A pipetting head rides up and down on an upright plate that bridges the process chamber of a benchtop instrument. x runs forward from the housing's rear, y from the chamber's middle, z from the bench, in mm.
- Side walls: y ±181.5. Front face: x 180.
- Front: two upright rails, 240 long, at y ±80, centred at z 315.
- Rear: lift motor's bracket at z 381, its screw at x 148; a shelf 140 wide at z 168 to 176.
- The screw's nut block, 24 wide and 12 high, reaches through to the head and moves between stops from z 245 to 360.
- An 8 mm sensor at y -45, z 414.
- Five cable-tie mounts, each on one M3 screw. Rear: y -119, z 412; y -134, z 360; y -74, z 245. Front: y -160, z 385 and 350.
- Door arms, 26 high, turn up 23° from level about x 80, z 168, within 15 mm of each wall. Magnets pass below z 156.
- Worst load: 339 N upward at x 212, when foil is pierced.
- Ethanol, ultraviolet light; 300 a year.

The load acts 212 - 148 = 64 mm in front of the lift screw, so the rails must take 339 x 64 = 21,700 N mm. Both therefore sit on one flat face of a single milled plate, 8 mm 6061-T6, anodised.

The plate fills the 363 mm between the walls. Each side edge has three M4 threads and two holes for 4 mm dowels, drilled together with the walls' once the frame is set square, so that the dowels keep it so; 8 mm leaves 2 mm of metal on each side of a thread.

A slot 115 mm long lets the nut block through. That is 103 mm of travel plus the block's 12 mm, so the slot's ends serve as stops.

The lower corners are cut away, 18 mm wide and up to z 235. At this plate the open door arm's upper edge reaches 168 + 100 tan 23° + 13 / cos 23° = 225 mm, which leaves 10 mm. The lower edge, at z 164, clears the magnets by 8 mm.

The model, in OpenSCAD:

```openscad
// Gantry. Here y runs from the housing's middle; the chamber's middle is at y = MID.

$fn = 96;

PITCH = 0.7;  // M4
CLEAR = 4.5;
HEAD_ROOM = 7.5;
PLATE = 8;
WALL_TOP = 440;
DOWEL = [4, 16];
DOWEL_SLIP = 4.02;
MID = 64;
CHAMBER = 363;
LEFT = MID - CHAMBER / 2;
RIGHT = MID + CHAMBER / 2;
GANTRY_X = 180;
GANTRY_Z = 164;
SHELF_Z = 168;
RAIL_PITCH = 40;
BLOCK_T = 12;
SLOT_W = 42;
LIFT_TRAVEL = 103;
LIFT_RAILS = 80;
DRIVE_Z = 385;
DRIVE_NEAR = 25;
RAIL_Z = 315;
RAIL_LENGTH = 240;
GRIP = 3.6;  // plate left under the screw heads
EPS = 0.01;

// Places on the plate, as [y, z]
MOUNT_BOLTS = [for (y = [-8, 8]) [MID + y, DRIVE_Z - PLATE / 2]];
SENSOR = [MID - 45, 414];
RAIL_COUNT = floor((RAIL_LENGTH - 12) / RAIL_PITCH) + 1;
RAIL_BOLTS = [for (y = [-LIFT_RAILS, LIFT_RAILS], k = [0 : RAIL_COUNT - 1])
    [MID + y, RAIL_Z + (k - (RAIL_COUNT - 1) / 2) * RAIL_PITCH]];
SHELF_BOLTS = [for (y = [-25, 25, -58, 58]) [MID + y, SHELF_Z + PLATE / 2]];
TIES = [[-55, 412], [-70, 360], [-10, 245], [-96, 385], [-96, 350]];

// Heights of the holes in the plate's side edges
GANTRY_BOLTS = [250, 340, 425];
GANTRY_PINS = [275, 400];

module rounded_rectangle(size, r) {
    offset(r = r) square([size[0] - 2 * r, size[1] - 2 * r], center = true);
}

module holes(places, d) {
    for (p = places) translate(p) circle(d = d);
}

module bore(d, depth) {
    translate([0, 0, -EPS]) cylinder(d = d, h = depth + EPS);
}

// Blind threads; the drill goes on past them.
module tapped(d, depth) {
    bore(d, depth);
    bore(d - PITCH, depth + 3 * PITCH);
}

// Into both side edges, at mid-thickness
module on_edges(heights) {
    for (z = heights) {
        translate([LEFT, z, PLATE / 2]) rotate([0, 90, 0]) children();
        translate([RIGHT, z, PLATE / 2]) rotate([0, -90, 0]) children();
    }
}

module profile() {
    difference() {
        translate([LEFT, GANTRY_Z]) square([CHAMBER, WALL_TOP - GANTRY_Z]);
        // the door's arms swing here
        for (y = [LEFT, RIGHT])
            translate([y, GANTRY_Z]) rounded_rectangle([36, 142], 6);
        // The nut block's way through the plate; the slot's ends are the slide's stops.
        translate([MID, DRIVE_Z - DRIVE_NEAR - (LIFT_TRAVEL + BLOCK_T) / 2])
            rounded_rectangle([SLOT_W, LIFT_TRAVEL + BLOCK_T], 6);
        holes(concat(MOUNT_BOLTS, SHELF_BOLTS), CLEAR);
        holes([SENSOR], 8);
        holes(concat(RAIL_BOLTS, TIES), 3);
    }
}

module gantry() {
    translate([GANTRY_X - PLATE, 0, 0]) rotate([90, 0, 90])
        difference() {
            linear_extrude(PLATE) profile();
            translate([0, 0, GRIP]) linear_extrude(PLATE - GRIP + EPS)
                holes(concat(MOUNT_BOLTS, SHELF_BOLTS), HEAD_ROOM);
            on_edges(GANTRY_BOLTS) tapped(4, 10);
            on_edges(GANTRY_PINS) bore(DOWEL_SLIP, DOWEL[1] / 2 + 2);
        }
}

gantry();
```
